We need 120,000 drive wheel hubs a year for a small floor-cleaning robot. A TPU tyre, 66 mm across, 17 mm wide and 3 mm thick, will be moulded over each one.

Measure from the wheel's mid-plane, outward positive. The steel axle is 4.96 mm in diameter. Its hexagon head, 8 mm across flats and 2.5 mm thick, has its underside at −5 mm. The gear arm ends in a round boss of 11.4 mm with its face at +4.8 mm; the hub turns beside it and must not rub hard. Nothing else holds the hub along the axle.

Each wheel carries about 19 N with the water tank full. At a door sill the drive puts in up to 0.4 N m, which must pass from the axle to the tyre. The wheel runs in dust and on wet floors.

The hub has to pass 0.4 N m twice, from axle to hub and from hub to tyre. ABS moulds well and TPU bonds to it.

At the axle a hexagon pocket, 8.1 mm across flats, takes the torque. The bore is 4.92 mm at its tightest and only centres the hub. That is 0.04 mm under the axle and strains the ABS by 0.8%, where a lasting press fit should stay below about 1%. A bore of 4.86 mm would be 0.10 mm under the axle and strain the ABS by 2%, and on wet floors the boss might crack in time. The hub is shut in between the axle's head and the arm, with 0.3 mm of play at the boss.

At the tyre 0.4 N m is 13 N on the 30 mm radius. The bond carries that, and a ridge 0.6 mm high round the rim keeps the tyre from creeping sideways. The mould parts and is gated on this ridge, so the tyre hides both marks.

A solid hub would sink and cool slowly. This one has a rim about 3 mm thick, a 2.4 mm web in the middle and eight 2 mm ribs on each side, with rounded web corners.

The model, in CadQuery:

```python
"""Wheel hub."""

import math
import cadquery as cq

WHEEL_X = 110.5
TYRE_D = 66
TYRE_W = 17
TYRE_T = 3
WEB = 2.4
ARM_X = 120
AXLE_D = 5
AXLE_HEX = 8

AXLE_HEAD = (-17, -14.5)


def wheel_rim(d, w, wall):
    """Feature: a crowned rim with a ridge that keys the tyre, and a web in the middle."""
    r, h, web = d / 2, w / 2, WEB / 2
    profile = [(0, -web), (r - wall, -web), (r - wall + 0.15, -h), (r - 0.15, -h), (r, -1), (r + 0.6, -0.8), (r + 0.6, 0.8), (r, 1), (r - 0.15, h), (r - wall + 0.15, h), (r - wall, web), (0, web)]
    return cq.Workplane("XZ").polyline(profile).close().revolve(360, (0, 0), (0, 1))


def make_wheel_hub():
    d, shift = TYRE_D - 2 * TYRE_T, ARM_X - WHEEL_X
    hub = (
        wheel_rim(d, TYRE_W, 3.2)
        .union(cq.Workplane("XY").circle(12.4 / 2).extrude(-TYRE_W / 2 + 0.5, taper=1))
        .union(cq.Workplane("XY").circle(10.4 / 2).extrude(shift - 5, taper=1))
    )
    hub = (
        hub.edges("%CIRCLE")
        .filter(lambda e: abs(abs(e.Center().z) - WEB / 2) < 0.01)
        .fillet(WEB / 2)
    )
    x0, x1 = 4.8, d / 2 - 1.5
    for height in (-TYRE_W / 2 + 2, shift - 5.4):
        ribs = (
            cq.Workplane("XY")
            .polarArray((x0 + x1) / 2, 0, 360, 8)
            .rect(x1 - x0, 2)
            .extrude(height, taper=1)
        )
        hub = hub.union(ribs)
    hub = hub.cut(
        cq.Workplane("XY", origin=(0, 0, -TYRE_W / 2))
        .polygon(6, (AXLE_HEX + 0.1) / math.cos(math.pi / 6))
        .extrude(AXLE_HEAD[1] + shift + TYRE_W / 2)
    )
    for side in (1, -1):  # the fit only centres it: the hexagon drives it, and it is shut in between the axle's head and the arm
        hub = hub.cut(
            cq.Workplane("XY").circle((AXLE_D - 0.08) / 2).extrude(side * TYRE_W / 2, taper=-0.5)
        )
    return hub


result = make_wheel_hub()
```
